Fingers must stay out of the gears of a wire feeder. A clear pane covers them from the front; this part is the wall between the pane and the mounting plate, which is at welding voltage.

From the wire line (y = 0) and the middle between the rolls (x = 0):
- Two gears of 42.5 mm outside diameter turn at (±26, −18), and one of 27.5 mm at (0, −37.5).
- Screw heads stand up to 30.2 mm over the plate.
- The side toward the wire stays open for two pressure arms. Closed, they lie on the plate from y = 5 on and are 10 mm high; the gears reach 10.5 mm over the plate. Posts of 14 mm stand on the wire line at x = ±64.
- Two M5 screws at (±47, −53) clamp pane and wall to the plate.
- A finger may push with 30 N anywhere.
- Wire dust, some warmth. 150 a year.

A U-shaped wall with a screw post in each corner does the job. It has to insulate, and a mould isn't worth making for 150 pieces, so it is printed from PA12 powder, upright and without supports.

The wall is 32 mm high, which keeps the pane 1.8 mm off the highest screw heads. It measures 108 × 54 mm outside. Inside it stays 2.7 mm clear of the large gears and 4.7 mm clear of the small one. Its legs end 6 mm short of the wire line and pass the guide posts with 3 mm to spare. The large gears stick out 9 mm past the legs. There the closed pressure arms only screen them: a finger led over an arm still reaches a gear's rim. So the wall and the pane alone don't keep fingers out. Before the feeder is used, it must get a hinged plastic cover over arms and rolls, with a switch that stops the feed motor when the cover is opened. The pane must also carry a warning to switch the feeder off first.

Each post is 13 mm in diameter with a 5.5 mm hole, and takes the clamping force straight down to the plate. The free end of a leg is the weak place: 30 N × 42 mm on a wall 4 mm thick and 32 high gives 15 MPa, about a third of what PA12 bears.

How far the leg bends sets the wall's thickness. With a modulus of 1650 MPa its end gives 2.6 mm. Beside the large gear, 8 mm from the end, it gives 1.9 mm where 3.1 mm is free. A wall of 3 mm would give 4.5 mm there where only 4.1 mm is free, and so rub on the turning gear.

The feeder still lacks the cover, its switch and the warning on the pane.

The part in CadQuery (millimetres):

```python
"""Gear fence."""

import cadquery as cq

CLEAR = {3: 3.4, 4: 4.5, 5: 5.5, 6: 6.6, 8: 9.0, 10: 11.0, 12: 13.5, 16: 17.5, 20: 22.0, 24: 26.0}

FENCE_X = 54
FENCE_Y = (-60, -6)
FENCE_HIGH = 32
FENCE_WALL = 4  # a leg of 3 could be pushed against the large gear

fence_screws = [(s * (FENCE_X - 7), FENCE_Y[0] + 7) for s in (-1, 1)]

x, (y0, y1) = FENCE_X, FENCE_Y
inner_x, inner_y = x - FENCE_WALL, y0 + FENCE_WALL

# the screw posts fill the inner corners, so only the outer ones are rounded
fence = (
    cq.Workplane("XY")
    .polyline([
        (-x, y1), (-x, y0), (x, y0), (x, y1),
        (inner_x, y1), (inner_x, inner_y), (-inner_x, inner_y), (-inner_x, y1),
    ])
    .close()
    .extrude(FENCE_HIGH)
    .edges("|Z and <Y")
    .fillet(3 + FENCE_WALL)
)
posts = cq.Workplane("XY").pushPoints(fence_screws).circle(6.5).extrude(FENCE_HIGH)
holes = cq.Workplane("XY").pushPoints(fence_screws).circle(CLEAR[5] / 2).extrude(FENCE_HIGH)

result = fence.union(posts).cut(holes)
```
